A welding torch lies in a half-round seat at the end of a robot's holder. This part closes the seat. 300 a year. Datum: torch axis, at mid-height of the holder.

- Torch: round aluminium body, Ø38. A pin in the holder already sets its height and turn.
- Holder: 24 mm thick, 72 mm wide; its flat face stands 0.5 mm on the far side of the torch axis. It has two M6 threads, 29 mm either side of the axis, 14 mm deep.
- Grip: at least 100 N along the torch, from its weight and the pull of its cable.
- Room: the robot's forearm passes close by. Stay within 40 mm to each side of the axis and 30 mm in front of it.
- The torch is changed often, with one key, from the front.

The force of the screws must end on the torch, so the two halves may never meet. I stop this one 0.5 mm short of the torch axis, which leaves a 1 mm gap to the holder.

It is milled from 24 mm plate of 6061-T6, as thick as the holder, in two set-ups, with the screw holes drilled from the side. The half bore is 38 mm. Behind it the back is 8 mm thick, so the part ends 27 mm in front of the axis. The corners are rounded where the forearm comes by.

The ears are 14 mm thick, but beside the bore the wall thins to 5.8 mm, 13 mm in from the screws. At 1.5 kN a screw it bends at 1500 × 13 / (24 × 5.8² / 6) = 145 MPa, about half the yield strength. A torch a little under 38 mm bears first on the middle of the back, 29 mm from the screws, and the stress there is higher: 1500 × 29 / (24 × 8² / 6) = 170 MPa, about 60% of the yield strength. The grip is then 2 × 3000 × 0.15 = 900 N, nine times what is asked. Two M6 screws from the front release the torch. They must be tightened with a torque key set to 0.2 × 6 × 1.5 = 1.8 N m: the usual 10 N m for an M6 pulls over five times as hard and, by the same sums, bends the clamp for good.

The model, in CadQuery:

```python
"""Torch clamp. Z runs along the torch axis from one face of the plate, so the datum is at z = 12; the front looks along -Y."""

import cadquery as cq

CLEAR = {3: 3.4, 4: 4.5, 5: 5.5, 6: 6.6, 8: 9, 10: 11, 12: 13.5, 16: 18, 24: 26}
TORCH_D = 38
HOLDER_T = 24
CLAMP_HALF = 36
CLAMP_GAP = 1
CLAMP_EAR = 14
CLAMP_SCREWS = [(-29, HOLDER_T / 2), (29, HOLDER_T / 2)]
EAR_FACE = -CLAMP_GAP / 2 - CLAMP_EAR

# (x, y) corners; a third number rounds a corner
CLAMP_OUTLINE = [(-CLAMP_HALF, -CLAMP_GAP / 2), (-CLAMP_HALF, EAR_FACE, 1), (-20, EAR_FACE, 8.5), (-10, -27, 10), (10, -27, 10), (20, EAR_FACE, 8.5), (CLAMP_HALF, EAR_FACE, 1), (CLAMP_HALF, -CLAMP_GAP / 2)]

clamp = cq.Workplane("XY").polyline([c[:2] for c in CLAMP_OUTLINE]).close().extrude(HOLDER_T)
for x, y, *radius in CLAMP_OUTLINE:
    if radius:
        corner = cq.selectors.NearestToPointSelector((x, y, HOLDER_T / 2))
        clamp = clamp.edges("|Z").edges(corner).fillet(radius[0])

# torch seat
clamp = clamp.cut(cq.Workplane("XY").circle(TORCH_D / 2).extrude(HOLDER_T))

# clamp screws, from the front of the ears
clamp = (
    clamp.copyWorkplane(cq.Workplane("XZ", origin=(0, EAR_FACE, 0)))
    .pushPoints(CLAMP_SCREWS)
    .hole(CLEAR[6])
)

result = clamp
```
